- Side member of the middle frame of a floor track. It carries a guide on top and lets supply cables in through its side.
- Datum: mid-length, underside. The next frames butt at ±1,000 mm. The guide's seat strip, 60 wide, lies 150 above the underside.
- Feet 180 long, measured along the track, sit below at 0 and ±700. Cross members 80 square meet the inner side at ±700.
- Four cable sleeves, 50 outside, cross at −460, −360, −260 and −160, 50 up.
- Inner side, at each end: splice plate with M12 screws 105 from the end, 45 and 105 up, and a 10 mm pin 40 from the end, 75 up.
- Outer side: guard with M6 screws at ±280 and ±840, 120 up.
- Top: stop-block pattern, common to the side members but not used on this frame, 52 inward of centre. 12 mm pin at ±939, M12 screws 22 either side.
- The guide pulls up with 9 kN. Dusty hall.
- 24 a year.

The tube has to bridge 700 mm between feet and still let four sleeves through. I take square S235 tube, 150 × 150 × 10, sawn to 2,000 mm. It fills the height between feet and seat strip and welds readily to both.

With 9 kN in mid-span the moment is 9 × 0.7/4 = 1.6 kN m. On a section modulus of 232 cm³ that is about 7 MPa.

The sleeve holes are 50.4 mm and pass both walls, 25 mm below mid-height. They take about 5 % off the second moment of area. Their lowest edge stays above the tube's rounded corner, so each sleeve meets a flat wall all round for its weld.

The 10 mm wall gives the M12 splice screws nearly six threads, so no nuts are needed inside a closed tube. Threads and pin holes are made after welding, because the weld heat would move them. The stop-block pattern goes into the top at both ends.

The part in CadQuery (millimetres):

```python
"""Entry tube. The origin is at mid-length and mid-height, 75 above the tube's underside.
GUARD_SCREW_Z and the heights in ENTRIES count from the underside of the feet, FOOT_T below the tube's."""

import math
import cadquery as cq


def grid(us, vs):
    return [(u, v) for u in us for v in vs]


def both(*values):
    return sorted(sign * v for v in values for sign in (-1, 1))


MODULE, MODULES, STROKE = 2000, range(-2, 3), 3900  # five frames, each of which fits the table of the mill
GAUGE, TUBE, TUBE_WALL, TUBE_R = 800, 150, 10, 16
FOOT_T = 15
SPLICE_HOLES = grid(both(105), both(30))
SPLICE_PINS = grid(both(40), [0])
GUARD_SCREW_Z = 135
GUARD_YS = both(280, 840)
STOP_L = 116
STOP_X = 345
STOP_HOLES = grid([3], both(22))
STOP_PIN = (3, 0)
STRIKER_Y = 678
BUFFER_L = 195
OVERRUN = STROKE + 50
STOP_Y = OVERRUN + STRIKER_Y + STOP_L + BUFFER_L
ENTRY_D = 50
ENTRIES = grid((-460, -360, -260, -160), [65])


def about(centre, spots):
    return [(centre[0] + u, centre[1] + v) for u, v in spots]


def repeated(centres, spots):
    return [p for centre in centres for p in about(centre, spots)]


STOP_SEATS = grid([STOP_X - GAUGE / 2], both(STOP_Y - MODULES[-1] * MODULE))


def bar(inset):
    side = TUBE - 2 * inset
    return cq.Workplane("XY").box(side, MODULE, side).edges("|Y").fillet(TUBE_R - inset)


def make_long_tube():
    """Its inner side looks to -x."""
    outer_side = cq.Workplane("YZ", origin=(TUBE / 2, 0, 0))
    inner_side = cq.Workplane("YZ", origin=(-TUBE / 2, 0, 0))
    top = cq.Workplane("XY", origin=(0, 0, TUBE / 2))

    tube = bar(0).cut(bar(TUBE_WALL))
    tube = tube.cut(
        outer_side.pushPoints(grid(GUARD_YS, [GUARD_SCREW_Z - FOOT_T - TUBE / 2]))
        .circle(6 / 2)
        .extrude(-TUBE_WALL)
    )
    for d, spots in ((12, SPLICE_HOLES), (10, SPLICE_PINS)):
        tube = tube.cut(
            inner_side.pushPoints([(y - math.copysign(MODULE / 2, y), z) for y, z in spots])
            .circle(d / 2)
            .extrude(TUBE_WALL)
        )
    return tube.cut(
        top.pushPoints(repeated(STOP_SEATS, [*STOP_HOLES, STOP_PIN]))
        .circle(12 / 2)
        .extrude(-TUBE_WALL)
    )


result = make_long_tube().cut(
    cq.Workplane("YZ", origin=(TUBE / 2, 0, 0))
    .pushPoints(about((0, -FOOT_T - TUBE / 2), ENTRIES))
    .circle((ENTRY_D + 0.4) / 2)
    .extrude(-TUBE)
)
```
